Between a toy's motor and its spur gears, one wheel must turn the drive through a right angle, running free on a fixed 2 mm shaft in grease at up to 3,400 rpm. Along that shaft from the case's middle plane, a fixed thrust ring ends at 2.0 mm and the next gear starts at 7.4 mm, with a gate scar up to 0.5 mm high from 1.8 mm radius outwards. The motor's ten-tooth pinion (module 0.5, tip radius 3.18 mm) has its axis at 0.8 mm, covers radii from 6.5 to 11.5 mm and is to be slowed 3.6 times; the driven wheel, 13.5 mm away, has 35 teeth of module 0.6, shifted by −0.35, between 5.4 and 7.0 mm, and is to turn 3.5 times slower again. A forced leg puts 8.6 N mm on it, and 40,000 are needed a year.

Both steps fit in one acetal moulding: 36 face teeth on the inner side of a 20.4 mm disc, and a ten-tooth spur pinion on the outer side.

The face teeth lie between radii of 8.8 and 10 mm. Their flanks lean further toward the rim, as the motor pinion rolls there. The spur pinion overlaps its wheel by 1.4 mm. Its tooth force is 8.6/3 = 2.9 N, and with a form factor of 0.35 the stress is about 10 MPa, low for acetal.

The mesh pushes the gear outwards, against the next one. A ring 3.2 mm across and 0.6 mm high takes this thrust; it runs inside the neighbour's gate scar and is higher than it. The gear is 5.18 mm long, which leaves 0.2 mm of end play, nearly all on the inner side. The bore is 2.1 mm.

The model, in CadQuery:

```python
"""Crown gear. A face gear: the flanks lean further toward the rim, as the motor pinion rolls there.
Its inner end is on z = 0, 2.2 mm from the case's middle plane, and z runs outward."""

import math
import cadquery as cq

EDGE_BREAK = 0.3
MODULE = 0.6
PRESSURE_ANGLE = 20
SHIFT = 0.35
THINNING = 0.03
ROOT_ROUND = 0.2
CROWN_TEETH = 36
PINION_TEETH = 10
GEAR_BORE = 2.1
CROWN_Y = 2.2
SECOND_GEAR_Y = 7.4
THRUST_GAP = 0.02  # the mesh pushes the crown out against the next gear; its end play lies on the inner side
THRUST_RING = (3.2, 0.6)  # diameter and height, on the crown's outer end; it runs inside the next gear's gate scar, and is higher than it
CROWN_TIP_Y, CROWN_TOOTH_H, CROWN_DISC_D, CROWN_DISC_T, CROWN_HUB_D = 3, 1.1, 20.4, 1, 5.6
CROWN_TOOTH = [(8.8, 0.42, 1.05), (10, 0.28, 1.57)]  # radius, and the thickness there at the tip and the root


def toward(start, angle, length):
    return start[0] - length * math.sin(math.radians(angle)), start[1] + length * math.cos(math.radians(angle))


def bore(d, z0, z1):
    """A hole from z0 up to z1, with a lead-in at z0."""
    return (
        cq.Workplane("XZ")
        .polyline([(0, z0), (d / 2 + EDGE_BREAK, z0), (d / 2, z0 + EDGE_BREAK), (d / 2, z1), (0, z1)])
        .close()
        .revolve(360, (0, 0, 0), (0, 1, 0))
    )


def teeth(count, shift, z0, z1, module=MODULE):
    """Involute teeth, the first on +y."""
    pitch, alpha = module * count / 2, math.radians(PRESSURE_ANGLE)
    base, tip, root = pitch * math.cos(alpha), pitch + module * (1 + shift), pitch - module * (1.25 - shift)
    thickness = module * (math.pi / 2 + 2 * shift * math.tan(alpha)) - THINNING

    def half_angle(r):
        roll = math.acos(min(base / r, 1))
        return math.degrees(thickness / (2 * pitch) + math.tan(alpha) - alpha - math.tan(roll) + roll)

    def spot(r, way, turn):
        return toward((0, 0), turn + way * half_angle(r), r)

    foot, step = root + ROOT_ROUND, 360 / count
    start = max(base, foot)
    middle = (2 * start + tip) / 3
    outline = cq.Workplane("XY", origin=(0, 0, z0)).moveTo(*spot(foot, -1, 0))
    for k in range(count):
        turn = k * step
        if start > foot:
            outline = outline.lineTo(*spot(start, -1, turn))
        outline = (
            outline.threePointArc(spot(middle, -1, turn), spot(tip, -1, turn))
            .lineTo(*spot(tip, 1, turn))
            .threePointArc(spot(middle, 1, turn), spot(start, 1, turn))
        )
        if start > foot:
            outline = outline.lineTo(*spot(foot, 1, turn))
        outline = outline.threePointArc(spot(root, 0, turn + step / 2), spot(foot, -1, turn + step))
    return outline.close().extrude(z1 - z0)


CROWN_ROOT, CROWN_L = CROWN_TIP_Y + CROWN_TOOTH_H - CROWN_Y, SECOND_GEAR_Y - CROWN_Y - THRUST_GAP

sections = []
for radius, tip, root in CROWN_TOOTH:
    corners = [
        (-root / 2, CROWN_ROOT),
        (-tip / 2, CROWN_ROOT - CROWN_TOOTH_H),
        (tip / 2, CROWN_ROOT - CROWN_TOOTH_H),
        (root / 2, CROWN_ROOT),
    ]
    sections.append(cq.Wire.makePolygon([cq.Vector(x, radius, z) for x, z in corners], close=True))
tooth = cq.Solid.makeLoft(sections, True)
crown_teeth = cq.Workplane("XY").polarArray(0, 0, 360, CROWN_TEETH).eachpoint(lambda loc: tooth.moved(loc))

crown = (
    cq.Workplane("XY")
    .circle(CROWN_HUB_D / 2)
    .extrude(CROWN_ROOT)
    .union(cq.Workplane("XY", origin=(0, 0, CROWN_ROOT)).circle(CROWN_DISC_D / 2).extrude(CROWN_DISC_T))
    .union(crown_teeth)
    .union(teeth(PINION_TEETH, SHIFT, CROWN_ROOT + CROWN_DISC_T, CROWN_L - THRUST_RING[1]))
    .union(cq.Workplane("XY").circle(THRUST_RING[0] / 2).extrude(CROWN_L))
    .cut(bore(GEAR_BORE, 0, CROWN_L))
)

result = crown
```
